- The lower of two stacked circuit boards in a wrist-worn pod. It switches six small motors and passes on the battery's current, 1.12 A at most.
- Datum: middle of the pod, x along the arm.
- Pod interior: 49.5 x 21.5, corner radius 3.75.
- Pegs of 2.4 mm at (±21.5, ±7.5), each on a 4.4 post whose shoulder carries the board.
- Spring pins, 0.55 mm: two rows of six along y, 2.0 pitch, centred at (5, 0).
- Socket to the board above: 2 x 6 square pins of 0.4, 1.27 pitch, six along y, at (-20.5, 0).
- Five fine-stranded AWG 28 wires soldered in from below, in a row along x at 1.27 pitch, centred at (13.6, -3.5).
- The pod's wall thickens at x = 0, 12 long, in to y = 9.5, and rises past the board.
- A cable stop 8.5 wide at x = 13.6 reaches in to y = -8.1.
- Sweat; 100 a year.

The board fills the pod: 49 x 21, a quarter of a millimetre clear all round, with 3.5 corners. It is 0.8 mm FR4, because every tenth counts in a stack and four posts near the corners support it. The outline is routed and the holes drilled by the usual board process.

Two bays cut into the long edges. One is 12.6 wide, in to y = 9.2, and clears the thickened wall. The other is 9.1 wide, in to y = -7.8, and clears the cable stop. Both leave 0.3, or 0.18 where the first bay's rounded corners pass the wall's square ones, so the board drops straight down with its cable already soldered on.

Peg holes are 2.7 for 2.4 pegs. That lets the spring pins, in 0.8 holes, find their own place in the pod's floor instead of fighting the pegs. The socket's pins and the five wires have 0.65 holes. The wire row sits 4.3 in from its bay, which leaves the wires room to turn down and out.

The part in CadQuery (millimetres):

```python
"""Driver board."""

import math
import cadquery as cq

STRAP_AHEAD = 5
POD_WIDE = 26
CENTRE_ROUND = 6
WALL = 1.3
LIP = 0.8
PLAY = 0.15
RIM = WALL + PLAY + LIP
SIDE = POD_WIDE / 2
GROMMET_WIDE = 8.5
GROMMET_LONG = 2.5
GROMMET_ROOM = 0.3
CHEEK_Y = 9.5
CHEEK_LONG = 12
PIN_PITCH = 2.0
PIN_HOLE = 0.8
PINS = 6
BOARD = 0.8
BOARD_WIDE = 21
BOARD_LONG = 49
BOARD_INSET = (POD_WIDE - BOARD_WIDE) / 2
POSTS = [(x, y) for x in (-21.5, 21.5) for y in (-7.5, 7.5)]
PEG_D = 2.4
PEG_PLAY = 0.3
STACK_AT = (-20.5, 0)
STACK_PITCH = 1.27
STACK_HOLE = 0.65
LINK_NETS = ["+3V3", "CHG", "NTC", "GND", "VBAT"]
LEAD_AT = (13.6, -3.5)
GROMMET_Y = SIDE - RIM - PLAY - GROMMET_LONG  # how far off the middle the cable stop's inner end lies


def bay(x, y, wide):
    """A bay in a board's long edge, for something so wide that reaches in to y."""
    return (
        cq.Workplane("XY", origin=(x, math.copysign(SIDE, y), 0))
        .rect(wide + 2 * GROMMET_ROOM, 2 * (SIDE - abs(y) + GROMMET_ROOM))
        .extrude(BOARD)
        .edges("|Z")
        .fillet(0.6)
    )


part = (
    cq.Workplane("XY")
    .rect(BOARD_LONG, BOARD_WIDE)
    .extrude(BOARD)
    .edges("|Z")
    .fillet(CENTRE_ROUND - BOARD_INSET)
    .cut(bay(0, CHEEK_Y, CHEEK_LONG))
    .cut(bay(LEAD_AT[0], -GROMMET_Y, GROMMET_WIDE))
)

for at, pitch, across, along, d in (
    ((STRAP_AHEAD, 0), PIN_PITCH, 2, PINS, PIN_HOLE),
    (STACK_AT, STACK_PITCH, 2, PINS, STACK_HOLE),
    (LEAD_AT, STACK_PITCH, len(LINK_NETS), 1, STACK_HOLE),
):
    part = part.cut(
        cq.Workplane("XY", origin=(at[0], at[1], 0))
        .rarray(pitch, pitch, across, along)
        .circle(d / 2)
        .extrude(BOARD)
    )

part = part.cut(
    cq.Workplane("XY").pushPoints(POSTS).circle((PEG_D + PEG_PLAY) / 2).extrude(BOARD)
)

result = part
```
